A router's beam has two steel tubes, one above the other, with a guide rail along the front of each. Tube fronts as welded aren't straight enough for a rail. Design what goes between.

The tubes are 810 long between end plates that stand out in front of them. Their walls are 4.76 and 2.1. The rail is 15 wide, 15 high and 790 long. Its M4 x 14 screws sit every 60, heads bearing 9.7 above the rail's back. The guide blocks are 34 wide and run 4.4 clear of the plane of the rail's back.

The carriage pulls or pushes the lower rail with about 600 N, shared by two blocks, and its weight of 300 N presses the rails downward. Both rails must end up parallel and in one plane. The need is 120 pieces a year.

Straightness can only come from a cut made after the last weld, so the seat starts as plain S235 flat bar, 19.05 x 7.94. It is welded on and then milled together with its twin in one clamping.

The cutter takes the bar down to 5 and leaves a shoulder along one edge, 2.9 high. The rail is pushed against it, which makes it straight sideways as well. The shoulder lies below the rail, so the carriage's weight rests on it and not on the screws. At 2.9 it stays clear of the blocks, which run 4.4 up.

The 5 mm left under the rail takes the 4.3 of screw that reaches through. If one M4 carried a whole block's 300 N, it would see 300 / 8.8 = 34 MPa. Thirteen threads match the rail. The bar is 790 long, 10 short of each end plate, so that the cutter can run out.

The part in FreeCAD (millimetres):

```python
"""X rail seat. Its back lies on the tube's front at z = 0; +y points down, so the shoulder is below the rail."""

import FreeCAD as App
import Part
from FreeCAD import Vector

GUIDE = {20: dict(w=20, h=17.5, m=5, hole=6, sink=9.5, deep=8.5, top=30, wide=44, long=77.5, steel=50.5, along=36, across=32),
         15: dict(w=15, h=15, m=4, hole=4.5, sink=7.5, deep=5.3, top=28, wide=34, long=61.4, steel=39.4, along=26, across=26)}
RAIL_PITCH = 60
SEAT_BAR = 7.938  # what is left of the bar beside each rail is its datum shoulder
X_RAIL_L = 790
X_SEAT_W = 19.05
X_SEAT_T = 5
Z = Vector(0, 0, 1)


def row(pitch, count):
    return [pitch * (k - (count - 1) / 2) for k in range(count)]


def rail_holes(length):
    return row(RAIL_PITCH, int((length - 14) // RAIL_PITCH) + 1)


def drill(shape, out, points, d, depth):
    """Holes into a face that looks along out."""
    return shape.cut([Part.makeCylinder(d / 2, depth, Vector(*p), out * -1) for p in points])


length = X_RAIL_L
w = X_SEAT_W
t = X_SEAT_T
size = 15

seat = Part.makeBox(length, w, SEAT_BAR, Vector(-length / 2, -w / 2, 0))
seat = seat.cut(Part.makeBox(length, w, SEAT_BAR, Vector(-length / 2, GUIDE[size]["w"] / 2 - w, t)))
seat = drill(seat, Z, [(x, 0, t) for x in rail_holes(length)], GUIDE[size]["m"], t)

result = seat.removeSplitter()
Part.show(result)
```
